The fixed half of a drone arm's folding joint has to let the outer arm swing 112 degrees about a vertical 6 x 32 mm pin and, when locked, carry 145 N of lift that acts 459 mm outboard, which is 67 N m; unlocked, it holds up the arm's own 6.6 N m. Taking the point where the arm's axis meets the joint face as datum, the pin stands 11 mm to the side, and the other half brings a tongue 23.6 mm high with a 7 mm end radius; the inner tube (40 mm outside, 37 mm bore) ends 20 mm inboard, with four 3.2 mm rivets 38 mm inboard. A locking sleeve pulls outboard with a conical seat, 40.6 to 44.6 mm in diameter and 30 degrees from square, about 19 mm inboard; power leads pass through, spray gets in, and 18,000 are needed a year.

Shank, cone, fork and a way for the leads in one piece call for moulding; at 18,000 a year glass-filled nylon repays its tool. A core from each end and pins for the rivets form it, and only the pivot is reamed, to 5.97 mm, so that the pin sits tight.

The shank is 36.8 mm across and 45 mm long, bonded and riveted into the tube. Its 28.6 mm bore leaves a section modulus of 3,108 mm³, so 69.5 N m at the tube's end gives 22 MPa.

A 30-degree shoulder takes the sleeve's pull and presses a square face against the other half, which relieves the pin. Ahead of the pin the face is mitred, and there the halves meet at 112 degrees as the stop.

The fork is 24 mm wide inside, 0.2 mm clear of the tongue on each side. With the pin off-centre, the leads pass beside the tongue, over a ramp and a chamfered mouth.

The part in CadQuery (millimetres):

```python
"""Inner hinge. A shank in the inner tube, the shoulder that the sleeve pulls on, and the fork."""

import math
import cadquery as cq

DRAFT = 1
RIB_DRAFT = 0.6
INNER_D = 40
INNER_FROM = 115
INNER_LONG = 230
FOLD_R, FOLD_OFFSET, FOLD_RANGE = 365, 11, 112  # the pivot lies under the sleeve; folded, 1060 x 970 over the motors
TUBE_END = INNER_FROM + INNER_LONG - FOLD_R
SHANK_D, SHANK_LONG, SHANK_BORE = 36.8, 45, 28.6
ARM_RIVET_X = -38
ARM_RIVET_D = 3.3
BARREL_D, SHOULDER_ANGLE = 44.3, 30  # the sleeve seats on this cone and draws the halves together
HINGE_BORE, BORE_ROUND = 36, 0.8  # the leads run on chamfered nylon, clear of the tubes' ends
KNUCKLE_R = 7
FORK_HALF = 12
FORK_DEEP = 11.5
FORK_WALL = 3.5
FORK_RAMP = 13
FORK_RAMP_ANGLE = 9
PIVOT_TIGHT = 5.97
LOCK_D = 47


def tan(degrees):
    return math.tan(math.radians(degrees))


def cos(degrees):
    return math.cos(math.radians(degrees))


def sin(degrees):
    return math.sin(math.radians(degrees))


def turned(profile):
    """A profile of (diameter, height) revolved about the X axis."""
    return cq.Workplane("XY").polyline([(h, d / 2) for d, h in profile]).close().revolve(360, (0, 0, 0), (1, 0, 0))


SHANK_END = TUBE_END - SHANK_LONG


def beyond_joint():
    """All that lies past the face of the inner half: square behind the pivot, and mitred ahead of it, where the folded halves meet."""
    far = 2 * LOCK_D
    corners = [(0, -far), (0, FOLD_OFFSET), (-far * tan(FOLD_RANGE / 2), FOLD_OFFSET + far), (far, FOLD_OFFSET + far), (far, -far)]
    return cq.Workplane("XY").polyline(corners).close().extrude(far, both=True)


def knuckle(long):
    """The round end about the pivot, and its root in the inner half."""
    x, y = KNUCKLE_R * sin(RIB_DRAFT), KNUCKLE_R * cos(RIB_DRAFT)
    root = y + long * tan(RIB_DRAFT)
    return (
        cq.Workplane("XY")
        .center(0, FOLD_OFFSET)
        .moveTo(x - long, -root)
        .lineTo(x, -y)
        .threePointArc((KNUCKLE_R, 0), (x, y))
        .lineTo(x - long, root)
        .close()
        .extrude(BARREL_D, both=True)
    )


def fork_gap(x0, x1):
    """A slab across the pivot, so thick there, that thins from x0 to x1."""
    z0, z1 = [FORK_HALF + x * tan(RIB_DRAFT) for x in (x0, x1)]
    return cq.Workplane("XZ").polyline([(x0, z0), (x1, z1), (x1, -z1), (x0, -z0)]).close().extrude(-BARREL_D)


def bore():
    """The bore of the shank, flaring from its throat to a chamfered mouth."""
    throat = TUBE_END + 1
    return turned([
        (0, SHANK_END),
        (SHANK_BORE + 2 * (SHANK_LONG + 1) * tan(1.5), SHANK_END),
        (SHANK_BORE, throat),
        (SHANK_BORE + 0.2, throat + 0.8),
        (HINGE_BORE - 0.6, throat + 3),
        (HINGE_BORE, -BORE_ROUND),
        (HINGE_BORE + 2 * BORE_ROUND, 0),
        (HINGE_BORE + 2 * BORE_ROUND, 1),
        (0, 1),
    ])


def rivet_cores(plane):
    return cq.Workplane(plane, origin=(ARM_RIVET_X, 0, 0)).circle(ARM_RIVET_D / 2).extrude(SHANK_D / 2 + 1, both=True)


def fork_pockets():
    x0, x1 = TUBE_END + 5, 1 - KNUCKLE_R
    y0, y1 = FOLD_OFFSET - KNUCKLE_R + FORK_WALL, BARREL_D
    pocket = (
        cq.Workplane("XY", origin=((x0 + x1) / 2, (y0 + y1) / 2, -BARREL_D / 2))
        .placeSketch(cq.Sketch().rect(x1 - x0, y1 - y0).vertices().fillet(1.5))
        .extrude(BARREL_D / 2 - FORK_HALF - FORK_WALL, taper=2 * DRAFT)
    )
    return [pocket, pocket.mirror("XY")]


def fork_ramp():
    start, end = TUBE_END + 1, TUBE_END + 1 + FORK_RAMP
    return turned([(0, start), (SHANK_BORE, start), (SHANK_BORE - 2 * FORK_RAMP * tan(FORK_RAMP_ANGLE), end), (0, end)])


shoulder = TUBE_END + (BARREL_D - INNER_D) / 2 * tan(SHOULDER_ANGLE)
barrel = (
    cq.Workplane("YZ", origin=(shoulder, 0, 0))
    .circle(BARREL_D / 2)
    .extrude(BARREL_D)
    .union(cq.Workplane("YZ", origin=(TUBE_END + 1, 0, 0)).circle(INNER_D / 2).extrude(1))
)
fork = knuckle(-TUBE_END).intersect(barrel).cut(fork_gap(FORK_DEEP, TUBE_END))

part = turned([
    (0, SHANK_END),
    (SHANK_D - 1.6, SHANK_END),
    (SHANK_D, SHANK_END + 2),
    (SHANK_D, TUBE_END),
    (INNER_D, TUBE_END),
    (BARREL_D, shoulder),
    (BARREL_D, 1),
    (0, 1),
])
part = part.cut(beyond_joint()).cut(bore()).union(fork)
for room in [fork_gap(FORK_DEEP, -FORK_DEEP), fork_ramp(), *fork_pockets(), rivet_cores("XY"), rivet_cores("XZ")]:
    part = part.cut(room)

pivot = cq.Workplane("XY", origin=(0, FOLD_OFFSET, 0)).circle(PIVOT_TIGHT / 2).extrude(LOCK_D / 2, both=True)
result = part.cut(pivot)
```
